A seated android's legs never move, but each needs a bone that holds its covers and foot; ten are made a year, one pattern for both legs. From the hip point the thigh runs level for 412 mm to the knee, and the lower leg then runs 375 mm down, leaning 3° forward and 4° to the figure's right. The bone rests on a flat steel plate with M6 threads 60 and 135 mm ahead of the hip; the plate ends about 160 mm ahead. M4 screws hold a thigh cover from above at 215 and 335 mm, and a shin cover from the front 80 mm below the knee. A foot is bonded to the lower end. A visitor may press on the knee with 200 N. Indoor use.

One bent tube gives the whole leg without a joint at the knee. I use S235, 25 mm across with a 4 mm wall, bent once and powder coated. The bend radius of 62 mm is about 2.5 diameters.

The wall is that thick so that the M4 cover screws find a full diameter of thread in the tube itself, without inserts.

The worst section is at the front plate bolt, where a 6.6 mm hole goes through top and bottom. If the foot carried nothing, 200 N at 277 mm would give 55 N m. Over the remaining 740 mm³ that is 75 MPa, a third of the yield stress.

The rear end starts 40 mm ahead of the hip point, 20 mm behind the first bolt. The cover holes go through one wall only.

CAD program (build123d, mm):

```python
"""Leg tube."""

from functools import cache
from build123d import *

THIGH_L = 412
SHIN_L = 375
LEG_ROLL = 4
SHIN_OUT = 3
Y = Vector(0, 1, 0)
Z = Vector(0, 0, 1)
SHIN_AT = Rot(0, LEG_ROLL, 0) * Pos(0, -THIGH_L, 0) * Rot(-SHIN_OUT, 0, 0)


def point(place, at=(0, 0, 0)):
    return (place * Pos(*at)).position


def way(place, along):
    return point(place, along) - place.position


def boss(at, along, d, length, mode=Mode.ADD):
    add(Solid.make_cylinder(d / 2, length, Plane(Vector(at), z_dir=along)), mode=mode)


def bore(at, along, d, depth):
    boss(at, along, d, depth, Mode.SUBTRACT)


CLEAR = {2: 2.4, 2.5: 2.9, 3: 3.4, 4: 4.5, 5: 5.5, 6: 6.6, 8: 9, 10: 11}
LEG_BOLTS, THIGH_SCREWS, LEG_START = (-60, -135), (-215, -335), -40
LEG_D = 25
LEG_WALL = 4
KNEE_R = 62
SHIN_SCREW_Z = -80


def leg_path():
    knee, down = Vector(0, -THIGH_L, 0), way(SHIN_AT, -Z)
    return FilletPolyline((0, LEG_START, 0), knee, knee + down * SHIN_L, radius=KNEE_R)


@cache
def make_leg_tube():
    path = leg_path()
    with BuildPart() as part:
        with BuildSketch(Plane((0, LEG_START, 0), z_dir=-Y)):
            Circle(LEG_D / 2)
            Circle(LEG_D / 2 - LEG_WALL, mode=Mode.SUBTRACT)
        sweep(path=path)
        for y in LEG_BOLTS:
            bore((0, y, -LEG_D), Z, CLEAR[6], 2 * LEG_D)
        for y in THIGH_SCREWS:
            bore((0, y, 0), Z, 4, LEG_D)
        bore(point(SHIN_AT, (0, 0, SHIN_SCREW_Z)), way(SHIN_AT, -Y), 4, LEG_D)
    return part.part


result = make_leg_tube()
```
